- Winds one of two thin lines that steady the plate above a drone's load hook. 40 a year.
- Line: 28 m of 2 mm polyethylene braid, its end knotted to the reel.
- Datum: the servo's output face, on its axis. The flange is 28 mm across, with an 8 mm pilot standing out 3 mm and three M4 threads on an 18 mm circle. The servo's case, 69 mm across, begins 2 mm behind the face.
- The line leaves to a sheave in line with a plane 24 mm from the datum. From the reel's axis to the sheave's it is 197 mm.
- Room: 45 mm from the axis to the plate above, and 52 mm from the datum to the winch's side.
- Pull: 30 to 50 N in work, about 120 N at the servo's peak. Up to 450 rpm.
- Wet line, some grit.

First the line has to fit. Between flanges 40 mm apart, on a 40 mm core, 28 m of 2 mm line fills up to about 72 mm. I make the flanges 80 mm across, which keeps 4 mm of rim above the coil and 5 mm of air under the plate. With two 4 mm flanges the reel is 48 mm long, and its middle lies in the sheave's plane.

The 72 mm holds only for even layers, and the reel can't wind them alone. From either flange the line would run 19 mm sideways over the 197 mm to the sheave, which is 5.5 degrees; a plain drum lays a line evenly up to about 1.5. The turns would heap up in the middle, where they could rise past the rim and slip down over each other. A reel narrow enough for 1.5 degrees would fill up to about 115 mm, and there is room for 90.

So I ask the designer of the servo's bracket for a guide close in front of the reel that leads the line to and fro over 38 mm, 2 mm for each turn. The middle of its eye belongs 36 mm from the reel's axis toward the sheave and 32 mm above it, which is 8 mm outside the rim. At 450 rpm it travels at 15 mm/s, and at the servo's peak the line presses on it with about 40 N. It needs a small motor of its own that follows the servo's count of turns, since the 4 mm between reel and winch leave no room for a gear. The reel mustn't go into service without this guide. The model below has only the reel.

It is turned from 6061 bar. The core is bored to 30 mm and leaves a 5 mm web at the servo's end, with a central 8 mm hole for the pilot. The three screws go in through the bore, and their heads stay inside it.

A 3 mm hole through the 5 mm core wall, beside one flange, takes the line's end. The knot sits in the bore, out of the way of the first layer.

CAD program (FreeCAD, mm):

```python
"""Reel. Each steadying line has its own reel, and is knotted inside the core. To lie in even layers it needs a traversing guide on the servo's bracket, which is still to be designed. The servo pulls 30 to 50 N while a load hangs on the hook, and else 1 N. The origin is the reel's middle, on its axis; z points to the servo, whose output face, the datum, lies at z = 24"""

import math
import FreeCAD as App
import Part
from FreeCAD import Vector

CLEARANCE = {3: 3.4, 4: 4.5, 5: 5.5, 6: 6.6, 8: 9}
LEAD_IN = 0.5
REEL_D = 80
REEL_CORE_D = 40
REEL_BAY = 40
REEL_FLANGE_T = 4
REEL_BORE, REEL_WEB, REEL_PILOT, REEL_PCD, REEL_ANCHOR = 30, 5, 8, 18, 3


def polar(radius, angle):
    return radius * math.cos(math.radians(angle)), radius * math.sin(math.radians(angle))


def circle_of(diameter, count, start=0):
    return [polar(diameter / 2, start + 360 * k / count) for k in range(count)]


def half_section(points):
    """The (r, z) outline of a turned piece."""
    return Part.Face(Part.makePolygon([Vector(r, 0, z) for r, z in points + points[:1]]))


REEL_HALF = REEL_BAY / 2 + REEL_FLANGE_T
REEL_SCREWS = circle_of(REEL_PCD, 3)
REEL_BORE_OUTLINE = [(REEL_BORE / 2 + LEAD_IN, -REEL_HALF), (REEL_BORE / 2, LEAD_IN - REEL_HALF), (REEL_BORE / 2, REEL_HALF - REEL_WEB), (REEL_PILOT / 2, REEL_HALF - REEL_WEB)]
REEL_BAY_OUTLINE = [(REEL_D / 2, REEL_BAY / 2), (REEL_CORE_D / 2, REEL_BAY / 2), (REEL_CORE_D / 2, -REEL_BAY / 2), (REEL_D / 2, -REEL_BAY / 2)]
REEL_ANCHOR_AT = Vector(0, 0, REEL_ANCHOR - REEL_BAY / 2)

section = half_section(REEL_BORE_OUTLINE + [(REEL_PILOT / 2, REEL_HALF), (REEL_D / 2, REEL_HALF)] + REEL_BAY_OUTLINE + [(REEL_D / 2, -REEL_HALF)])
reel = section.revolve(Vector(0, 0, 0), Vector(0, 0, 1), 360)

for x, y in REEL_SCREWS:
    reel = reel.cut(Part.makeCylinder(CLEARANCE[4] / 2, REEL_WEB + 2, Vector(x, y, REEL_HALF - REEL_WEB - 1)))

# From the bore out through one side of the core
reel = reel.cut(Part.makeCylinder(REEL_ANCHOR / 2, REEL_CORE_D / 2 + 1, REEL_ANCHOR_AT, Vector(1, 0, 0)))

result = reel
Part.show(result)
```
